- Two arms reach forward from under a bench instrument's cabinet and carry its console and lamp house. Wires to the console run inside, out of sight.
- Datum: the cabinet's front face, and the underside of its floor plate, against which the arm lies.
- Floor plate: M6 screws from above, 30, 130 and 230 mm behind the front.
- Console floor, on the same level: M5 screws from above, 447 and 489 mm ahead of the front.
- Levelling foot: M8, from below, 486 mm ahead.
- Wires, in the left arm only: 25 mm holes in the floor plate, 55 mm behind, and in the console floor, 468 mm ahead.
- Room: a notch in the front plate, 61 mm wide and 30.5 mm high.
- Load: console and lamp house, estimated at 10 kg for both arms. They hang free when the machine is hoisted.
- 400 a year.

A closed tube is beam and cable duct in one. The arm is a 748 mm length of 60 × 30 × 3 mm steel tube, sawn and drilled, which just passes the notch in the front plate.

On the bench the foot stands under the console and takes its weight. The hoist is the harder case: 5 kg an arm, 498 mm ahead of the first screw, gives 49 × 0.498 = 24 N m. At the wire hole the section modulus is 3100 mm³, giving 8 MPa, and the console sags 49 × 498³/(3 × 210 000 × 70 200) = 0.14 mm.

A 3 mm wall holds only three turns of an M6 thread, and no spanner reaches inside. So the holes are 7, 9 and 11 mm, for blind rivet nuts M5, M6 and M8. Two 25 mm holes in the top wall let the wires in and out. Both arms have them, so there is no left or right arm.

The model, in OpenSCAD:

```openscad
// Arm. x runs back from the cabinet's front face, so what lies ahead of it is negative.
// z = 0 lies 40 below the underside of the floor plate, which is at BASE_Z.

$fn = 96;
eps = 0.01;

// hole for each rivet nut
RIVET_NUT_5 = 7;
RIVET_NUT_6 = 9;
RIVET_NUT_8 = 11;

HEM_Z = 10;
ARM_FOOT_X = -486;
BASE_Z = 40;
WIRE_HOLE_X = [55, -468];
WIRE_HOLE_D = 25;
ARM_X = [-498, 250];
width = 60;
height = 30;
wall = 3;
ARM_SCREWS = [30, 130, 230];
CHASSIS_SCREWS = [WIRE_HOLE_X[1] - 21, WIRE_HOLE_X[1] + 21];

module rounded_rectangle(size, radius) {
    offset(r = radius)
        square([size[0] - 2 * radius, size[1] - 2 * radius], center = true);
}

module tube() {
    translate([ARM_X[0], 0, HEM_Z + height / 2])
        rotate([90, 0, 90])
            linear_extrude(ARM_X[1] - ARM_X[0])
                difference() {
                    rounded_rectangle([width, height], wall + 1);
                    rounded_rectangle([width - 2 * wall, height - 2 * wall], 1);
                }
}

// Holes along the middle of the arm, through the wall that starts at z
module bores(d, xs, z) {
    for (x = xs)
        translate([x, 0, z - eps])
            cylinder(d = d, h = wall + 2 * eps);
}

difference() {
    tube();
    bores(RIVET_NUT_6, ARM_SCREWS, BASE_Z - wall);
    bores(RIVET_NUT_5, CHASSIS_SCREWS, BASE_Z - wall);
    bores(RIVET_NUT_8, [ARM_FOOT_X], HEM_Z);
    bores(WIRE_HOLE_D, WIRE_HOLE_X, BASE_Z - wall);  // the console's wires run in the tube
}
```
